- Job: hangs a model loader's bucket on its carrier and takes up all play there.
- Datum: the rear top edge of the carrier plate; x forward, z up.
- Carrier plate: 2 mm thick, from x = 0 to 2, with its top at z = 0.
- Bucket back: steel sheet from x = 2 to 4, reaching up to z = 9. The hook belongs to this sheet.
- Screws lower down pull the bucket down and to the rear. The hook must turn that downward pull into a firm seat of the sheet on the plate.
- Room: at full roll-back the lift arm comes to about x = -6.
- Load: 76 N fore and aft at the plate's edge.
- Environment: sand and damp; the bucket is changed by hand.
- Number: 600 a year.

Play goes if the hook wedges instead of resting on a flat. Its inner face therefore slopes 30 degrees from the vertical and bears on the plate's rear edge. Pulling the bucket down slides the slope along that edge and draws the sheet onto the plate. The roof stays 0.8 mm above the plate, so it cannot stop the wedge first.

The profile is laser-cut from 6 mm 304 stainless. A tab, 3 mm high, fills a slot in the 2 mm sheet and locates the hook for silver-soldering.

The bridge over the plate is 3.7 mm high, so the tab is the weaker section. The slope turns the 76 N into an upward push of 76 x tan 30° = 44 N as well, 2 mm behind the tab's root. The tab's bending stress is (76 x 3 + 44 x 2) / (6 x 3² / 6) = 35 N/mm², far below the 205 N/mm² or so at which 304 yields. The nose reaches 3 mm below the edge, and the back ends at x = -4.5, clear of the arm.

The model, in FreeCAD:

```python
"""Blade hook. Its slope rests on the carrier plate's edge, and wedges the blade, the bucket's back, against the plate.

The brief's datum, the plate's rear top edge, lies here at x = 208, z = 46.
"""

import FreeCAD as App
import Part
from FreeCAD import Vector
from math import cos, radians, sin, tan

BLADE_X = 210
BLADE_T = 2
HOOK_T = 6
PLATE_X = 208
PLATE_Z = (19.7, 46)
HOOK_WEDGE = 30
HOOK_TAB = (47.5, 50.5)


def point(x, z):
    return Vector(x, -HOOK_T / 2, z)


def slope(z):
    return point(PLATE_X + (z - PLATE_Z[1]) * tan(radians(HOOK_WEDGE)), z)


roof, tip, top = PLATE_Z[1] + 0.8, PLATE_Z[1] - 3, HOOK_TAB[1]
back, radius = 203.5, 2

start, end = point(back + radius, top), point(back, top - radius)
middle = point(back + radius - radius * cos(radians(45)), top - radius + radius * sin(radians(45)))
arc = Part.Arc(start, middle, end).toShape()
lines = Part.makePolygon([end, point(back, tip), slope(tip), slope(roof), point(BLADE_X, roof), point(BLADE_X, top), start])
outline = Part.Face(Part.Wire([arc] + lines.Edges))

hook = outline.extrude(Vector(0, HOOK_T, 0))
tab = Part.makeBox(BLADE_T, HOOK_T, HOOK_TAB[1] - HOOK_TAB[0], point(BLADE_X, HOOK_TAB[0]))

result = hook.fuse(tab).removeSplitter()
Part.show(result)
```
